A planetary reducer with a pinion on its shaft lifts a gantry's ram by a rack. This part joins the reducer to the housing wall and lets the fitter set the tooth mesh.

Datum: reducer axis; x along the rack, y toward it.

- Reducer: 70 mm pilot, 35 long; four M6 threads on a 100 mm circle; body 96 square.
- Wall: 76 mm opening; M8 threads at x = ±72, y = -42 and 53.
- A fixed block on the wall, from y = 80, holds two M6 adjusting screws at x = ±30, 7.5 mm off the wall.
- Adjustment: ±2 mm in y.
- The reducer's face stands 15 mm off the wall.
- Tooth forces at peak: 3.54 kN along x, 1.37 kN away from the rack, 1.26 kN along the shaft.
- Yearly need: 120.

The plate must centre the reducer, slide 2 mm each way and then stay put. It is milled from 6061-T6, 180 x 145 x 15 mm, and anodised.

A 70 mm bore takes the pilot. Four M6 screws enter from the wall side, with their heads sunk so that the plate lies flat.

Four slots, 9 mm wide with 4 mm between end centres, pass the M8 clamps. Recesses 17 mm wide and 10 mm deep take their washers. Taking 15 kN in each screw and a friction of 0.12, the clamps hold (4 x 15 - 1.26) x 0.12 = 7.0 kN against 3.8 kN, the resultant of the two forces in the plate's plane.

Two M6 threads, 20 mm deep in the front edge, let the adjusting screws draw the plate toward the rack. They also back up the clamps against the 1.37 kN: 685 N each, or 34 MPa. Their core holes end 10 mm short of the reducer screws' heads.

CAD program (build123d, mm):

```python
"""Z drive plate."""

from math import cos, radians, sqrt
from typing import NamedTuple
from build123d import *

UP = (0, 0, 1)
FORE = (0, -1, 0)
AFT = (0, 1, 0)
BOTH = (-1, 1)
PITCH = {3: 0.5, 4: 0.7, 6: 1, 8: 1.25, 10: 1.5, 12: 1, 16: 2}  # M12 has a fine thread here
CLEARANCE = {3: 3.4, 4: 4.5, 6: 6.6, 8: 9, 10: 11}
COUNTERBORE = {3: (6, 3), 6: (11, 7), 8: (15, 9), 10: (18, 11)}  # diameter, depth
SUNK_HEAD = {4: (9, 2.5), 8: (18, 5)}  # ISO 10642: diameter, key
LEAD_IN = 0.5
END_R = 4
HELIX = 19.528
DRIVE_PLATE_T, MESH_SLIDE = 15, 2
CLAMP_RECESS = (17, 10)
DRAW_SCREW_X = 30


class Drive(NamedTuple):
    module: float  # helical rack and pinion
    teeth: int
    face: float
    rack: float  # side of the rack's square section
    rack_length: float
    rack_hole: tuple  # screw, dowel, distance from the back
    rack_screws: tuple  # first, pitch, count
    felt: int  # teeth of the oiling pinion
    plate: tuple  # length, rear edge, front edge
    clamps: tuple  # x, and the two y of the clamping screws
    reducer: float  # diameter
    stack: tuple  # lengths of output housing, ring gear, neck and motor adapter
    nose: tuple  # pilot diameter, length
    bolt: int  # into the reducer, and through the motor's flange
    gear: float  # module of the planetary stage
    frame: float  # motor flange
    motor_pcd: float
    motor_pilot: float
    body: tuple  # width, length with the flange
    cap: tuple  # diameter, length
    shaft: tuple  # diameter, length
    bearing: tuple
    iron: tuple  # the stator's stack: start, length, outside, bore
    brake: float  # length
    plugs: tuple  # power and encoder: y, z, height of the socket, way that the cable leaves
    torque: tuple  # N m, rated and peak

    @property
    def radius(self):
        return pitch_radius(self.module, self.teeth)

    @property
    def pitch_line(self):
        return self.rack - self.module

    @property
    def height(self):
        return sum(self.stack)


Z = Drive(2, 24, 25, 24, 1375, (6, 6, 8), (62.5, 125, 11), 24, (180, -71, 74), (72, -42, 53), 94, (25, 30, 32, 32), (70, 35), 6, 0.6,
          90, 100, 80, (84, 130), (104, 30), (16, 35), (17, 40, 12), (25, 54, 76, 47), 26, ((0, 115, 8, AFT), (-14, 146, 8, AFT)), (3.18, 9.5))
REDUCER_PCD = 100


def pitch_radius(module, teeth):
    return module * teeth / (2 * cos(radians(HELIX)))


def facing(at, z, x=None):
    return Plane(at, x_dir=x, z_dir=z).location


def grid(dx, dy, z=0):
    return [(i * dx / 2, j * dy / 2, z) for i in BOTH for j in BOTH]


def bolt_circle(pcd, z=0):
    return grid(pcd / sqrt(2), pcd / sqrt(2), z)


class Holes(NamedTuple):
    kind: str  # tapped, clear, counterbored, countersunk, reamed or drilled
    d: float  # the screw's, the pin's or the hole's
    way: tuple
    at: list  # their mouths
    depth: float
    blind: bool = False
    bore: tuple = None  # a counterbore other than the usual one

    @property
    def counterbore(self):
        return self.bore or COUNTERBORE[self.d]

    @property
    def core(self):
        return round(self.d - (PITCH[self.d] if self.kind == "tapped" else 0.2) + 0.01, 1)

    @property
    def mouths(self):
        return [facing(at, -Vector(self.way)) for at in self.at]


def drill(table):
    for h in table.values():
        with Locations(*h.mouths):
            if h.kind == "counterbored":
                CounterBoreHole(CLEARANCE[h.d] / 2, h.counterbore[0] / 2, h.counterbore[1], h.depth)
            elif h.kind == "countersunk":
                CounterSinkHole(CLEARANCE[h.d] / 2, SUNK_HEAD[h.d][0] / 2, h.depth, 90)
            elif h.kind == "reamed" and h.blind:
                CounterSinkHole(h.d / 2, h.d / 2 + LEAD_IN, h.depth, 90)
                Hole(h.core / 2, h.depth + 0.5)
            else:
                Hole((CLEARANCE[h.d] if h.kind == "clear" else h.d) / 2, h.depth)
            if h.kind == "tapped" and h.blind:
                Hole(h.core / 2, h.depth + 3 * PITCH[h.d])


def drive_plate_holes(d):
    return {"reducer": Holes("counterbored", d.bolt, UP, bolt_circle(REDUCER_PCD), DRIVE_PLATE_T),
            "draw": Holes("tapped", 6, FORE, [(s * DRAW_SCREW_X, d.plate[2], DRIVE_PLATE_T / 2) for s in BOTH], 20, True)}


def clamp_spots(d):
    return [(s * d.clamps[0], y) for s in BOTH for y in d.clamps[1:]]


def rounded(corners, radius):
    with BuildSketch() as outline:
        Polygon(*corners, align=None)
        if radius:
            fillet(outline.vertices(), radius)
    return outline.sketch


def span(x0, x1, y0, y1, radius=0):
    return rounded([(x0, y0), (x1, y0), (x1, y1), (x0, y1)], radius)


def drive_plate_outline(d):
    length, rear, front = d.plate
    return span(-length / 2, length / 2, rear, front, END_R)


d = Z

with BuildPart() as piece:
    extrude(drive_plate_outline(d), amount=DRIVE_PLATE_T, dir=UP)
    with Locations((0, 0, DRIVE_PLATE_T)):
        CounterSinkHole(d.nose[0] / 2, d.nose[0] / 2 + LEAD_IN, DRIVE_PLATE_T, 90)
    for width, depth in ((CLEARANCE[8], DRIVE_PLATE_T), CLAMP_RECESS):
        with BuildSketch(Plane.XY.offset(DRIVE_PLATE_T)):
            with Locations(*clamp_spots(d)):
                SlotCenterToCenter(2 * MESH_SLIDE, width, rotation=90)
        extrude(amount=-depth, mode=Mode.SUBTRACT)
    drill(drive_plate_holes(d))

result = piece.part
```
